The crank brake of a window regulator needs a drum that also carries the crank's spindle. Datum: spindle axis and the plate face it is fixed to, + toward the crank.

- A wrap spring, 2 mm wire, rubs and grips inside a 20.5 mm bore, from 2.6 to 14.8 mm. Each 0.1 mm on the bore moves its ends by 8°, so size matters.
- The spindle is 15 mm in diameter. Its 18.5 mm collar lies from 15.2 to 16.3 mm, then tapers to 15 mm at 17.2 mm, and must be kept from coming out. The spindle narrows from 22.5 mm on.
- Three 3.5 mm rivets stand at 20 mm radius, at -90°, 0° and 90°.
- The door panel, 6.5 mm up, has a 30 mm hole.

The spring can put 4.7 N m into the drum, either way, over 10,000 window cycles. 20,000 a year; greased inside, damp outside.

A single deep-drawn shell gives flange, drum and bearing on one axis, so I draw it from 1.52 mm DC01 in several steps.

The cup has the 20.5 mm bore and is 23.5 mm outside, free in the panel's hole. It tapers at the collar, 0.3 mm clear along the axis, into a neck of 15.3 mm bore. The collar cannot pass the neck, so the spindle stays in. The neck ends 22 mm up.

The 49 mm flange takes the three rivets. Their common centre is 6.7 mm off the axis, the outer two 21.1 mm from it and the middle one 13.3 mm. Even 4.7 N m is only 4.7 × 0.0211/(2 × 0.0211² + 0.0133²) = 93 N on each outer rivet, and less on the middle one. The drawn radius at the mouth helps the spring in, as the spring must close to enter.

Soft steel would wear under the rubbing coil, so the cup is carbonitrided. The bore is then ground, as drawing and hardening cannot be trusted with a size that shifts the spring's ends so much. Zinc protects the outside; the bore is plugged during plating and runs in grease.

CAD program (CadQuery, mm):

```python
"""Brake housing. z = 0 lies 1.5 mm above the brief's datum, toward the crank."""

from math import atan2, cos, radians, sin, tan
import cadquery as cq


def polar(radius, angle, centre=(0, 0)):
    return centre[0] + radius * cos(radians(angle)), centre[1] + radius * sin(radians(angle))


SHEET = 1.52
FORM_R = 1.5
ROOM = 0.3
SEAT_DEEP = 1.5
RIVET_HOLE = 3.7
FLANGE_D, RIVET_R, RIVET_ANGLES = 49, 20, (-90, 0, 90)
BORE, SPINDLE_D, SHOULDER_Z, NECK_Z = 20.5, 15, (14.5, 16), 20.5
NECK_BORE = SPINDLE_D + ROOM
SEAT_Z = -SEAT_DEEP
HOUSING_FACE = [(FLANGE_D / 2, SEAT_Z), (BORE / 2, SEAT_Z), (BORE / 2, SHOULDER_Z[0]), (NECK_BORE / 2, SHOULDER_Z[1]), (NECK_BORE / 2, NECK_Z)]

# The outer side of the sheet, one thickness away from HOUSING_FACE
SHOULDER_TURN = atan2((BORE - NECK_BORE) / 2, SHOULDER_Z[1] - SHOULDER_Z[0])
RISE = SHEET * tan(SHOULDER_TURN / 2)
HOUSING_BACK = [
    (FLANGE_D / 2, SEAT_Z + SHEET),
    (BORE / 2 + SHEET, SEAT_Z + SHEET),
    (BORE / 2 + SHEET, SHOULDER_Z[0] + RISE),
    (NECK_BORE / 2 + SHEET, SHOULDER_Z[1] + RISE),
    (NECK_BORE / 2 + SHEET, NECK_Z),
]


def rounded(points, radii=()):
    """A face through the points, with a radius (or 0) at each."""
    face = cq.Sketch().polygon([*points, points[0]])
    for (x, y), radius in zip(points, radii):
        if radius:
            face = face.reset().vertices(cq.selectors.NearestToPointSelector((x, y, 0))).fillet(radius)
    return face.reset()


OUTER_R = FORM_R + SHEET
section = rounded(
    HOUSING_FACE + HOUSING_BACK[::-1],
    [0, OUTER_R, FORM_R, OUTER_R, 0, 0, FORM_R, OUTER_R, FORM_R, 0],
)

result = (
    cq.Workplane("XZ")
    .placeSketch(section)
    .revolve(360, (0, 0, 0), (0, 1, 0))
    .copyWorkplane(cq.Workplane("XY", origin=(0, 0, NECK_Z)))
    .pushPoints([polar(RIVET_R, a) for a in RIVET_ANGLES])
    .hole(RIVET_HOLE)
)
```
